This is the bottom half of a splash-proof tracked robot's hull, ten a year, bearing 100 N leaned on top; positions run from nose (x), centre plane (y) and ground (z). At z 37 it meets a 155 x 95 mm shell with a tongue 1.8 wide and 1.2 high, 2.5 mm inside the edge; four M3 screws, 7 mm from the edges, clamp it between shell and floor plate (148.5 x 88.5 x 2 mm, underside z 18.5, with a drain slot 16 mm across and 6 mm along the hull at x 22 and at x 131.15, y 0), on foam squeezed to 1.4 mm. It holds 8 mm axles at z 27.23, one at x 22 locked by M3 screws at y ±30, one movable from x 128.9 to 133.4 by rear screws at y ±30 and locked at ±20, a battery 50.5 x 72 x 14.5 mm at x 55, z 22, and sensors at y ±31, z 26, each with a 10 x 4.8 mm hook and an M3 screw 18.5 mm inboard.

The frame needs tunnels, grooves and hooked windows in one piece, and ten a year don't pay for a mould, so it is printed in PA12 powder and painted with its seats masked.

Walls are 2.5 mm, thickened to 5.2 mm at the seam. The groove there is 2.6 mm deep: 1.2 mm for the tongue and 1.4 mm for squeezed foam. The axles run through closed tunnels with 2 mm side walls, which keep water at the axle holes out of the hull; only the two front lock screws enter them from inside, and their heads cover the holes. Their 8.4 mm bores sit 0.2 mm low, so the hull rests on the axles and the play lies beneath. The rear bore is a slot with 4.5 mm of travel.

The tension and set screws sit in 8 mm wells in the rear wall. A bridge 20 mm wide and 5 mm thick crosses above the battery, which is strapped up to it and stays put when the floor plate comes off. Each nose window is 10.8 x 5.6 mm, so the hook enters and then slides 2 mm behind the wall.

CAD program (FreeCAD, mm):

```python
"""Lower frame."""

import math
import FreeCAD as App
import Part
from FreeCAD import Vector

SIDES = (-1, 1)  # left, right
M3_FREE = 3.6
HULL_LENGTH, HULL_WIDTH = 155, 95
BOTTOM = 17
SEAM = 37
WALL, EDGE_R, DRAFT = 2.5, 4, 1
SEAM_BREAK = 0.3
SEAM_INSET = 2.5
SEAM_GASKET_W = 2
TONGUE_H = 1.2
FLANGE_W, FLANGE_H = 5.2, 4.2  # the walls are thicker at the seam
POST_INSET, POST_SIZE = 7, 11.5  # corner posts
POSTS = [(x, s * (HULL_WIDTH / 2 - POST_INSET)) for x in (POST_INSET, HULL_LENGTH - POST_INSET) for s in SIDES]
INSERT_D, INSERT_LENGTH, INSERT_HOLE = 4, 5, 8
LEDGE_W, LEDGE_T = 6, 3  # the floor plate's seat
FLOOR_Z = 18.5
FLOOR_T = 2
FLOOR_TOP = FLOOR_Z + FLOOR_T
FOAM_SQUEEZED = 1.4
GASKET_INSET, GASKET_W, GASKET_CORNER, GASKET_R, GASKET_PLAY = 5.5, 3.5, 10, 6, 0.3
GROOVE_DEPTH = TONGUE_H + FOAM_SQUEEZED
DRAIN_L = 16
DRAIN_GAP = 1  # between each tunnel and the floor plate's drain slot, which the tunnel roofs against splashes
SEAT_PLAY = 0.4  # a side, round what sits in a printed seat
CHAIN_PITCH = 6.35
EYE_D = 3.8
ROAD_TEETH = 50
FRONT_X = 22
REAR_X = 130.4
pitch_radius = lambda teeth: CHAIN_PITCH / 2 / math.sin(math.radians(360 / teeth))
AXLE_Z = round(pitch_radius(ROAD_TEETH) + EYE_D / 2, 2)
AXLE_D = 8
AXLE_PLAY = 0.4
CROSS_Y = 30
TUNNEL_WALL, TUNNEL_TOP = 2, AXLE_Z + AXLE_D / 2 + WALL
LET_OFF, TAKE_UP = 1.5, 3
SLOT_X, SLOT_TRAVEL = REAR_X + (TAKE_UP - LET_OFF) / 2, LET_OFF + TAKE_UP
TENSION_X = 146
TENSION_WELL = 8
SET_Y = 20
SENSOR_L = 29.5
SENSOR_H = 13
SENSOR_HOLES = 37
SENSOR_EAR = 7.5
NOSE_SENSOR_Y, NOSE_SENSOR_Z, NOSE_SEAT = 31, 26, 0.5
NOSE_SCREW_Y = NOSE_SENSOR_Y - SENSOR_HOLES / 2
SPIGOT_L = 8
SPIGOT_H = 4.8
TOE = 2
SPIGOT_DEPTH = FLANGE_W - NOSE_SEAT + SEAT_PLAY
NOSE_WINDOW, SENSOR_GASKET_W = (SPIGOT_L + TOE + 2 * SEAT_PLAY, SPIGOT_H + 2 * SEAT_PLAY), 2  # the window passes the lead's PH plug, 7.8 x 4.5
CELL_D = 14.5
CELLS = 5
PACK_X = 55
PACK_Z = 22
PACK_TOP = PACK_Z + CELL_D
BRIDGE_W, BRIDGE_T = 20, 5  # the pack is strapped under a bridge of the lower frame, clear of the floor plate

X, Z = Vector(1, 0, 0), Vector(0, 0, 1)


def forward(x, y, z, hand=1):
    """A place whose z points ahead and whose x runs across."""
    turn = App.Rotation(Vector(0, hand, 0), Vector(0, 0, -hand), Vector(-1, 0, 0), "ZXY")
    return App.Placement(Vector(x, y, z), turn)


NOSE_SEATS = [forward(NOSE_SEAT, s * NOSE_SENSOR_Y, NOSE_SENSOR_Z, -s) for s in SIDES]  # x points to the ear: one unit fits either side
TENSIONERS, AXLE_LOCKS = ([Vector(TENSION_X, s * y, AXLE_Z) for s in SIDES] for y in (CROSS_Y, SET_Y))
DRAINS = [(FRONT_X, 0), (SLOT_X, 0)]


def block(length, width, height, x, y, z):
    """A box centred on x and y, standing on z."""
    return Part.makeBox(length, width, height, Vector(x - length / 2, y - width / 2, z))


def rounded(points, radius):
    """A convex polygon's face with rounded corners."""
    arcs = []
    for i, p in enumerate(points):
        a = (points[i - 1] - p).normalize()
        b = (points[(i + 1) % len(points)] - p).normalize()
        half = a.getAngle(b) / 2
        reach = radius / math.tan(half)
        middle = p + (a + b).normalize() * (radius / math.sin(half) - radius)
        arcs.append((p + a * reach, middle, p + b * reach))
    edges = []
    for i, arc in enumerate(arcs):
        edges.append(Part.Arc(*arc).toShape())
        edges.append(Part.LineSegment(arc[2], arcs[(i + 1) % len(arcs)][0]).toShape())
    return Part.Face(Part.Wire(edges))


def rounded_rectangle(length, width, radius, x=0):
    a, b = length / 2, width / 2
    return rounded([Vector(x - a, -b, 0), Vector(x + a, -b, 0), Vector(x + a, b, 0), Vector(x - a, b, 0)], radius)


def slot(travel, width):
    """A slot's face along x, travel long between its centres."""
    a, r = travel / 2, width / 2
    return Part.Face(Part.Wire([
        Part.LineSegment(Vector(-a, -r, 0), Vector(a, -r, 0)).toShape(),
        Part.Arc(Vector(a, -r, 0), Vector(a + r, 0, 0), Vector(a, r, 0)).toShape(),
        Part.LineSegment(Vector(a, r, 0), Vector(-a, r, 0)).toShape(),
        Part.Arc(Vector(-a, r, 0), Vector(-a - r, 0, 0), Vector(-a, -r, 0)).toShape(),
    ]))


def raised(face, z, height):
    """A flat profile extruded from z."""
    return face.translated(Vector(0, 0, z)).extrude(Vector(0, 0, height))


def lower_body(inset):
    """The hull below the seam, less inset at the sides."""
    lean = (SEAM - BOTTOM) * math.tan(math.radians(DRAFT))
    bottom = seam_outline(inset + lean).OuterWire.translated(Vector(0, 0, BOTTOM))
    top = seam_outline(inset).OuterWire.translated(Vector(0, 0, SEAM))
    return Part.makeLoft([bottom, top], True, True)


def seam_outline(inset):
    return rounded_rectangle(HULL_LENGTH - 2 * inset, HULL_WIDTH - 2 * inset, max(EDGE_R - inset, 1), HULL_LENGTH / 2)


def seam_band(outer, inner):
    """A strip all round the seam, between two insets."""
    return seam_outline(outer).cut(seam_outline(inner))


def seam_line(width):
    return seam_band(SEAM_INSET - width / 2, SEAM_INSET + width / 2)


def corner_posts(bottom, top, inside):
    post = raised(rounded_rectangle(2 * POST_SIZE, 2 * POST_SIZE, EDGE_R), bottom, top - bottom)
    return [post.translated(Vector(x, s * HULL_WIDTH / 2, 0)).common(inside) for x in (0, HULL_LENGTH) for s in SIDES]


def gasket_line(wider):
    """The floor gasket's centre line, which passes inside the hull screws, grown by wider."""
    a = HULL_LENGTH / 2 - GASKET_INSET + wider
    b = HULL_WIDTH / 2 - GASKET_INSET + wider
    c = GASKET_CORNER + (2 - math.sqrt(2)) * wider
    corners = [(a - c, -b), (a, c - b), (a, b - c), (a - c, b), (c - a, b), (-a, b - c), (-a, c - b), (c - a, -b)]
    return rounded([Vector(HULL_LENGTH / 2 + x, y, 0) for x, y in corners], GASKET_R + wider)


def frame_seats():
    """The axles' tunnels, bosses for the tensioners, the nose's thick wall with bosses for the sensors' inserts, and piers for the battery's bridge."""
    tunnel, height = AXLE_D + AXLE_PLAY + 2 * TUNNEL_WALL, TUNNEL_TOP - FLOOR_TOP
    parts = []
    for x, travel in ((FRONT_X, 0), (SLOT_X, SLOT_TRAVEL)):
        half = (tunnel + travel) / 2
        profile = rounded([
            Vector(x - half, -HULL_WIDTH, FLOOR_TOP),
            Vector(x + half, -HULL_WIDTH, FLOOR_TOP),
            Vector(x + half, -HULL_WIDTH, TUNNEL_TOP),
            Vector(x - half, -HULL_WIDTH, TUNNEL_TOP),
        ], TUNNEL_WALL)
        parts.append(profile.extrude(Vector(0, 2 * HULL_WIDTH, 0)))
    drains = [block(tunnel + SLOT_TRAVEL, DRAIN_L, DRAIN_GAP, x, y, FLOOR_TOP) for x, y in DRAINS]
    parts = [part.cut(drain) for part, drain in zip(parts, drains)]
    length, x = HULL_LENGTH - SLOT_X, (SLOT_X + HULL_LENGTH) / 2
    bosses = block(length, HULL_WIDTH, height, x, 0, FLOOR_TOP)
    parts.append(bosses.cut(block(length, 2 * (SET_Y - TUNNEL_WALL) - TENSION_WELL, height, x, 0, FLOOR_TOP)))
    parts.append(block(FLANGE_W, HULL_WIDTH, SEAM - FLOOR_TOP, FLANGE_W / 2, 0, FLOOR_TOP))
    for s in SIDES:
        parts.append(block(POST_SIZE, 2 * INSERT_D + 1, NOSE_SENSOR_Z + INSERT_D + 0.5 - FLOOR_TOP, POST_SIZE / 2, s * NOSE_SCREW_Y, FLOOR_TOP))
    piers = block(BRIDGE_W, HULL_WIDTH, SEAM - FLOOR_TOP, PACK_X, 0, FLOOR_TOP)
    parts.append(piers.cut(block(BRIDGE_W, CELLS * CELL_D + 2 * SEAT_PLAY, SEAM - FLOOR_TOP, PACK_X, 0, FLOOR_TOP)))
    seats = parts[0].multiFuse(parts[1:]).removeSplitter().common(lower_body(WALL / 2))
    bridge = block(BRIDGE_W, HULL_WIDTH - 2 * FLANGE_W, BRIDGE_T, PACK_X, 0, PACK_TOP)
    return seats.fuse(bridge).removeSplitter()


def nose_window(wider):
    """The window behind a nose sensor, grown by wider."""
    return rounded_rectangle(NOSE_WINDOW[0] + 2 * wider, NOSE_WINDOW[1] + 2 * wider, 0.5 + wider, TOE / 2)


frame = lower_body(0)
frame = frame.makeChamfer(SEAM_BREAK, [e for e in frame.Edges if e.CenterOfMass.z > SEAM - 0.01])
frame = frame.makeFillet(1, [e for e in frame.Edges if e.CenterOfMass.z < BOTTOM + 0.01])
frame = frame.cut(lower_body(WALL))

# ledge for the floor plate
ledge = raised(seam_outline(WALL / 2), FLOOR_TOP, LEDGE_T)
ledge = ledge.cut(raised(gasket_line(GASKET_INSET - WALL - LEDGE_W), FLOOR_TOP, LEDGE_T))
frame = frame.fuse(ledge).removeSplitter()
frame = frame.multiFuse(corner_posts(FLOOR_TOP, SEAM, lower_body(WALL / 2))).removeSplitter()
frame = frame.fuse(frame_seats()).removeSplitter()

# flange
frame = frame.fuse(raised(seam_band(WALL / 2, FLANGE_W), SEAM - FLANGE_H, FLANGE_H)).removeSplitter()

# groove for the seam's gasket and the shell's tongue
frame = frame.cut(raised(seam_line(SEAM_GASKET_W + 2 * GASKET_PLAY), SEAM - GROOVE_DEPTH, GROOVE_DEPTH))
for x, y in POSTS:
    frame = frame.cut(Part.makeCylinder(M3_FREE / 2, SEAM - FLOOR_TOP, Vector(x, y, FLOOR_TOP)))

# groove for the floor's gasket
groove = gasket_line(GASKET_W / 2 + GASKET_PLAY).cut(gasket_line(-GASKET_W / 2 - GASKET_PLAY))
frame = frame.cut(raised(groove, FLOOR_TOP, FOAM_SQUEEZED))

# the hull rests on its axles, so their play lies below them
axle_z = AXLE_Z - AXLE_PLAY / 2
frame = frame.cut(Part.makeCylinder((AXLE_D + AXLE_PLAY) / 2, 2 * HULL_WIDTH, Vector(FRONT_X, -HULL_WIDTH, axle_z), Vector(0, 1, 0)))
axle_slot = slot(SLOT_TRAVEL, AXLE_D + AXLE_PLAY).rotated(Vector(0, 0, 0), X, 90)
frame = frame.cut(axle_slot.translated(Vector(SLOT_X, -HULL_WIDTH, axle_z)).extrude(Vector(0, 2 * HULL_WIDTH, 0)))
for s in SIDES:
    frame = frame.cut(Part.makeCylinder(M3_FREE / 2, TUNNEL_TOP - AXLE_Z, Vector(FRONT_X, s * CROSS_Y, AXLE_Z)))
for place in TENSIONERS + AXLE_LOCKS:
    frame = frame.cut(Part.makeCylinder(TENSION_WELL / 2, HULL_LENGTH - TENSION_X, place, X))
    frame = frame.cut(Part.makeCylinder(M3_FREE / 2, TENSION_X - SLOT_X, place, -X))
for place in AXLE_LOCKS:
    frame = frame.cut(Part.makeCylinder(INSERT_D / 2, INSERT_LENGTH + 1, place, -X))

nose_cuts = [
    # seat, long enough for the slide that hooks the toe
    block(SENSOR_L + TOE + 2 * SEAT_PLAY, SENSOR_H + 2 * SEAT_PLAY, 1, TOE / 2, 0, 0),
    raised(slot(SENSOR_HOLES + 2 * TOE, SENSOR_EAR + 2 * SEAT_PLAY), 0, 1),
    # pocket for the gasket
    raised(nose_window(SENSOR_GASKET_W + GASKET_PLAY), -FOAM_SQUEEZED, FOAM_SQUEEZED),
    raised(nose_window(0), -SPIGOT_DEPTH, SPIGOT_DEPTH),
    # room for the toe
    block(NOSE_WINDOW[0] + TOE, NOSE_WINDOW[1], POST_SIZE - FLANGE_W, 0, 0, NOSE_SEAT - POST_SIZE),
    Part.makeCylinder(INSERT_D / 2, INSERT_HOLE, Vector(SENSOR_HOLES / 2, 0, 0), -Z),
]
for place in NOSE_SEATS:
    for tool in nose_cuts:
        frame = frame.cut(tool.transformed(place.toMatrix()))

result = frame.removeSplitter()
Part.show(result)
```
